- Holds both linear drives inside a robot thumb's first link, 55 mm between pivots.
- Datum: base pivot along x at y = z = 0. z runs to the middle pivot.
- Each drive: gearmotor 10 mm across and 21 mm long with an M9 × 0.5 nose, a 3 × 8 × 3 mm bearing, and a 6 mm push rod whose fork pin stands 23 mm from the bearing's underside when drawn in.
- Base drive at y = 8: fork pin travels z = 3.6 to -3.6. Middle drive at y = -7: z = 50.2 to 59.8.
- A 2 mm key pin points to +x from each rod.
- Each rod's fork works a slotted lever 3 mm thick: the base drive's up to 24° off square, the middle drive's up to 35°.
- Sensor board at x = 6.4, sensors 2.2 mm high, screws at (y 0.5, z 29) and (0.5, 40).
- Housing floor at y = -10.2: 2 mm dowel at (x -7.3, z 38), M1.6 screws at z = 34 and 42. Under the middle drive it has a channel 10.8 mm wide down to y = -11.4, and within that, from z = 4.4 to 34, one 6.8 mm wide down to y = -12.2.
- Housing and cover walls beside the base end at x = ±8.6: an M1.6 screw on each side, the housing's at (y -7, z 7.5), the cover's at (1.5, 12).
- The thumb's four wires pass the base pivot at x = 4.4, y = 4.1 and are glued to the case at z = 9.
- Bracket eye on the base pivot: radius 4.5 mm, 11 mm wide.
- Thrust 310 N a drive. In a grip the base drive pulls and the middle drive pushes. 400 a year.

Motor and rod together take about 44 mm, so two drives in line would need 88 mm in a 55 mm link. I lay them side by side, head to tail, 15 mm apart.

Each drive has one straight bore: thread for the motor's nose, 8 mm seat for the bearing, 6 mm guide for the rod. The step between seat and guide takes the thrust when the rod pulls. Slots on the +x side keep the rods from turning.

The middle lever presses its rod sideways with up to 310 × tan 35° = 217 N. That guide is therefore square outside and 2 mm longer than the other.

The body is 8 mm wide round the guides, which leaves 0.2 mm beside the sensors. A 1.8 mm foot carries the dowel hole. In a grip both thrusts press the case the same way: 620 / (2 × 1.8) = 172 MPa. Two 3 mm cheeks straddle the tail of the middle motor and take the side screws of housing and cover. Round the base pivot the case is cut back to a radius of 4.8 mm, 0.3 mm clear of the bracket's eye.

The case needs play in the housing. The walls beside the cheeks are 17.2 mm apart, so the cheeks measure 17.15 mm overall. Left round, the boss about the middle motor's thread would touch the channel's floor at y = -12.2, which could keep the foot from seating. A flat at y = -12.1 keeps it 0.1 mm clear.

It is milled from 7075-T6, so the bores are cut in solid metal, with walls 0.7 mm thick round the motor threads, and 0.6 mm at the flat.

The model, in CadQuery:

```python
"""Thumb drive case. Holds the two drives of the first thumb link head to tail."""

import math
import cadquery as cq

RUNNING = 0.05
PRESS = 2
RUN = PRESS + RUNNING
PLAY = 0.1
PITCH = {1.6: 0.35, 2: 0.4, 2.3: 0.4, 2.5: 0.45, 3: 0.5, 9: 0.5}
CLEARANCE = {1.6: 1.8, 2: 2.2, 2.5: 2.7, 3: 3.4}
CLEVIS = 3.1
THRUST_BEARING = (3, 8, 3)
NOSE_D = 9
NOSE = 4
ROD_D = 6
ROD_HOME = 5.3
KEY_AT = 6
THUMB_STROKE = 10
THUMB_ROD = 17.5
BASE_STROKE = 7.6  # of the thumb's base drive
POT_HEIGHT = 2.2
POT_FACE = 6.4
THUMB_BASE_RANGE = 48.5
THUMB_MIDDLE_RANGE = 69.3
BRACKET_HALF = 5.5
BRACKET_EYE = 4.5
THUMB_FIRST = 55
BASE_ARM, MIDDLE_ARM = 8, 7  # from each pivot to its drive
THUMB_HALF = 9.5
BARREL = 3.7
COVER_SCREW = (1.5, 12)
HOUSING_SCREW = (-7, 7.5)
CHEEK_FACE = 8.575  # the walls beside it stand at 8.6
CHANNEL_FLOOR = -12.2  # y of the housing's channel under the middle motor
THUMB_FLOOR, CASE_FOOT, CASE_SCREWS, CASE_DOWEL = -10.2, 1.8, [(-7.3, 34), (-7.3, 42)], (-7.3, 38)  # (x, z) on the drive case's foot
THUMB_BOARD_SCREWS = [(0.5, 29), (0.5, 40)]


def tan(degrees):
    return math.tan(math.radians(degrees))


BASE_TRAVEL, MIDDLE_TRAVEL = BASE_ARM * tan(THUMB_BASE_RANGE / 2), MIDDLE_ARM * tan(THUMB_MIDDLE_RANGE / 2)
THUMB_REACH = ROD_HOME + 0.2 + THUMB_ROD  # from a thumb drive's bearing to its pin, drawn in
BASE_DRIVE_Z, MIDDLE_DRIVE_Z = BASE_TRAVEL + THUMB_REACH, THUMB_FIRST - MIDDLE_TRAVEL - THUMB_REACH


def block(x0, x1, y0, y1, z0, z1):
    return cq.Workplane("XY").box(x1 - x0, y1 - y0, z1 - z0, centered=False).translate((x0, y0, z0))


def barrel(y0, y, radius, z0, z1):
    """A round barrel about (0, y), with straight flanks to y0."""
    crown = y + math.copysign(radius, y - y0)
    return (
        cq.Workplane("XY", origin=(0, 0, z0))
        .moveTo(-radius, y0)
        .lineTo(-radius, y)
        .threePointArc((0, crown), (radius, y))
        .lineTo(radius, y0)
        .close()
        .extrude(z1 - z0)
    )


def disc(at, radius, x0, x1):
    """A round post or cutter about (y, z), from x0 to x1."""
    return cq.Workplane("YZ", origin=(x0, 0, 0)).center(*at).circle(radius).extrude(x1 - x0)


def slot(a, b, width, x0, x1):
    """A slot between the (y, z) points a and b, from x0 to x1."""
    angle = math.degrees(math.atan2(b[1] - a[1], b[0] - a[0]))
    return (
        cq.Workplane("YZ", origin=(x0, 0, 0))
        .center((a[0] + b[0]) / 2, (a[1] + b[1]) / 2)
        .slot2D(math.dist(a, b) + width, width, angle)
        .extrude(x1 - x0)
    )


def hole(at, way, d, depth):
    return cq.Workplane(obj=cq.Solid.makeCylinder(d / 2, depth, cq.Vector(*at), cq.Vector(*way)))


THUMB_LANE = 4.1  # y of the groove for the thumb's wires
GUIDE_LIP = 2  # the middle drive's guide is square and so much longer, since its lever presses the push rod outward

drives = ((BASE_ARM, BASE_DRIVE_Z, -1), (-MIDDLE_ARM, MIDDLE_DRIVE_Z, 1))
guide, wall = THUMB_REACH + 0.5, POT_FACE - POT_HEIGHT - 0.2
deep = NOSE - PLAY

case = block(-wall, wall, -1.8, 2.8, 9.5, 44)
for y, z, way in drives:
    case = case.union(barrel(0, y, wall, z, z + way * guide))
    case = case.union(barrel(0.5, y, 5.2, z - way * deep, z + way * 5))
case = case.union(block(-wall, wall, -MIDDLE_ARM - wall, -BARREL - 0.6, MIDDLE_DRIVE_Z + 5, MIDDLE_DRIVE_Z + guide + GUIDE_LIP))
case = case.cut(block(-6, 6, -20, CHANNEL_FLOOR + PLAY, 20, 40))  # a flat keeps the middle motor's boss off the channel's floor

# cheeks
case = case.union(slot(COVER_SCREW, HOUSING_SCREW, 5, -CHEEK_FACE, CHEEK_FACE).cut(block(-10, 10, -20, -1.8, 0, 20)))
case = case.union(block(-wall, wall, -1.8, 0.5, 7.2, 12))
for side in (1, -1):
    case = case.union(slot(COVER_SCREW, HOUSING_SCREW, 5, side * (BRACKET_HALF + PLAY), side * CHEEK_FACE))

# foot; its dowel takes the drives' thrust
case = case.union(
    block(PLAY - THUMB_HALF, 0, THUMB_FLOOR, THUMB_FLOOR + CASE_FOOT, CASE_SCREWS[0][1] - 2.5, CASE_SCREWS[1][1] + 2.5)
)
for d, (x, z) in ((RUN, CASE_DOWEL), *((CLEARANCE[1.6], at) for at in CASE_SCREWS)):
    case = case.cut(hole((x, THUMB_FLOOR, z), (0, 1, 0), d, CASE_FOOT))

# posts for the board, with blind threads and their core holes three pitches deeper
for at in THUMB_BOARD_SCREWS:
    case = case.union(disc(at, 2, 0, POT_FACE))
    case = case.cut(hole((POT_FACE, *at), (-1, 0, 0), 1.6 - PITCH[1.6], 3.7 + 3 * PITCH[1.6]))
    case = case.cut(hole((POT_FACE, *at), (-1, 0, 0), 1.6, 3.7))

for (y, z, way), stroke, lip in zip(drives, (BASE_STROKE, THUMB_STROKE), (0, GUIDE_LIP)):
    # Thread for the gearmotor's nose, seat for the thrust bearing and guide for the push rod, all in line.
    for d, depth in (
        (ROD_D, deep + guide + lip),
        (NOSE_D - PITCH[NOSE_D], deep),
        (THRUST_BEARING[1], deep + THRUST_BEARING[2]),
        (NOSE_D, deep - 0.8),
    ):
        case = case.cut(hole((0, y, z - way * deep), (0, 0, way), d, depth))
    # Keeps the push rod from turning and ends its travel.
    start = z + way * (ROD_HOME + KEY_AT)
    case = case.cut(slot((y, start), (y, start + way * stroke), PRESS + PLAY, 0, 10))
    # room for the clevis
    z0, z1 = sorted((z + way * (guide - 4), z + way * 40))
    case = case.cut(block(-CLEVIS / 2 - PLAY, CLEVIS / 2 + PLAY, y - 8, y + 8, z0, z1))

case = case.cut(disc((0, 0), BRACKET_EYE + 0.3, -10, 10))
case = case.cut(slot((THUMB_LANE, -2), (THUMB_LANE, 17), 2.4, 3.3, 10))

for at, core, thread in ((COVER_SCREW, 4.5, 3.4), (HOUSING_SCREW, 3, 3)):
    for side in (1, -1):
        case = case.cut(hole((side * CHEEK_FACE, *at), (-side, 0, 0), 1.6 - PITCH[1.6], core))
        case = case.cut(hole((side * CHEEK_FACE, *at), (-side, 0, 0), 1.6, thread))

result = case
```
